In a runaway, the flange of a ball nut would hit a rubber stop that is wider than the flange and would meet the heads of its screws. A flat face is needed in between, 1,500 a year. Measured from the screw's axis, the flange is 48 mm in diameter with flats 20 mm to either side, and its three lower M5 screws lie on a 38 mm circle, straight down and 45° to each side. The stop is 46 mm wide, reaches from 2 to 25 mm below the axis and pushes with 10.2 kN over about 900 mm². The screw, 16 mm in diameter, turns in the middle. The piece travels between walls 58 mm apart and over a floor 29 mm below the axis.

The rubber needs a smooth face larger than itself, so I make a plate 56 mm wide that reaches from the axis to 27.5 mm below it. That leaves 1 mm to each wall and 1.5 mm to the floor. A half-round opening of 20 mm diameter clears the screw by 2 mm.

At its lower corners the stop reaches about 9 mm past the flange, and there the plate is on its own. With 11.3 N/mm² of pressure, a strip 9 mm long and 5 mm thick bends at (11.3 × 9² / 2) / (5² / 6) = 110 N/mm². C45 carries that without staying bent.

The plate shares the nut's three lower screws. They are countersunk 2.85 mm deep, so no head stands in the rubber's way. Laser-cut, drilled, tumbled and blackened, with corners rounded to 2 mm, it needs no machined face.

The part in build123d (millimetres):

```python
"""Striker plate. Meets the rubber stop. Built on the screw's axis, with y down; z = 0 lies on the nut's flange."""

from math import cos, radians, sin
from build123d import *

axis_z = 36
floor_z = 7
nut_circle = 38
nut_holes = [(nut_circle / 2 * sin(radians(a)), nut_circle / 2 * cos(radians(a))) for a in (-45, 0, 45, 135, 180, 225)]
lower_nut_holes = nut_holes[:3]
anvil_z, anvil_r = floor_z + 1.5, 2  # height of the plate's lower edge, 1.5 above the floor, and radius of its corners
striker_half, striker_thick, striker_way = 28, 5, 20  # a plate on the nut's flange, flat over its three lower screws
METRIC = {3: (0.5, 3.4, 6), 4: (0.7, 4.5, 7.5), 5: (0.8, 5.5, 9.5), 6: (1, 6.6, 11)}
SUNK_HEAD = {4: (9, 2.5), 5: (11.2, 3)}  # ISO 10642: head, key
DOWN = (Align.CENTER, Align.CENTER, Align.MAX)


def at_height(z, places):
    return [(x, y, z) for x, y in places]


def hole(d, depth):
    """A hole down from each current location."""
    Cylinder(d / 2, depth, align=DOWN, mode=Mode.SUBTRACT)


def countersunk(d, depth):
    """A hole for an ISO 10642 screw."""
    clearance, head = METRIC[d][1], SUNK_HEAD[d][0]
    hole(clearance, depth)
    Cone(clearance / 2, head / 2, (head - clearance) / 2, align=DOWN, mode=Mode.SUBTRACT)


with BuildPart() as striker:
    with BuildSketch() as outline:
        Rectangle(2 * striker_half, axis_z - anvil_z, align=(Align.CENTER, Align.MIN))
        Circle(striker_way / 2, mode=Mode.SUBTRACT)
        fillet(outline.vertices(), anvil_r)
    extrude(amount=striker_thick)
    with Locations(*at_height(striker_thick, lower_nut_holes)):
        countersunk(5, striker_thick)

result = striker.part
```
